An outdoor robot keeps its motor driver and control board in a sheet-metal box that must meet IP54. The flat lid comes off for service, and something has to seal it.

- The box measures 220 x 150 mm outside, with a rim 14 mm wide turned outward all round, flat but for its inner 1.5 mm, which the bend rounds down along the walls; the rim's outer corners have a radius of 16 mm.
- Eight M4 screws hold the lid. From the box's centre they are at x = -90, 0 and 90 with y = ±83, and at x = ±118 with y = 0.
- Round each screw lies a steel spacer ring, 7 mm across and 1.0 mm thick, which stops the lid.
- The lid is thin sheet and must not be bowed by the seal.
- Yearly need: 20.

The spacer rings fix the closed gap at 1.0 mm, so the free thickness sets the squeeze. I take soft closed-cell EPDM sponge 1.5 mm thick, pressed by a third; foam with open cells would let water through at that squeeze. That takes up small waves in the rim without much force on a thin lid.

The gasket is one closed frame, 248 x 178 mm outside with 16 mm corners, and 220 x 150 mm inside. It covers the full 14 mm of the rim and has no joint that could leak.

The eight holes are 7.2 mm, so that the foam goes round the spacer rings and never under them; a scrap of foam there would hold the lid off its stop. Each hole leaves 4.4 mm of foam toward the inside of the box, 2.9 mm of it on the flat of the rim, and 2.4 mm outside.

A laser cuts it from sheet. For 20 a year a punching die would not pay.

The model, in OpenSCAD:

```openscad
// Box gasket.

$fn = 96;

SIDES = [1, -1];  // right, left
BOX = [220, 150, 110];
BOX_RIM = 14;
BOX_GASKET = 1.5;
LIMITER_D = 7;
BOX_SCREWS = [
    for (x = [-90, 0, 90], s = SIDES) [x, s * (BOX[1] / 2 + 8)],
    for (s = SIDES) [s * (BOX[0] / 2 + 8), 0]
];
eps = 0.01;

module rounded_rectangle(x, y, r) {
    offset(r = r)
        square([x - 2 * r, y - 2 * r], center = true);
}

module box_top(thickness, hole) {
    linear_extrude(height = thickness)
        difference() {
            rounded_rectangle(BOX[0] + 2 * BOX_RIM, BOX[1] + 2 * BOX_RIM, 16);
            for (p = BOX_SCREWS)
                translate(p)
                    circle(d = hole);
        }
}

difference() {
    box_top(BOX_GASKET, LIMITER_D + 0.2);
    translate([0, 0, -eps])
        linear_extrude(height = BOX_GASKET + 2 * eps)
            rounded_rectangle(BOX[0], BOX[1], 4);
}
```
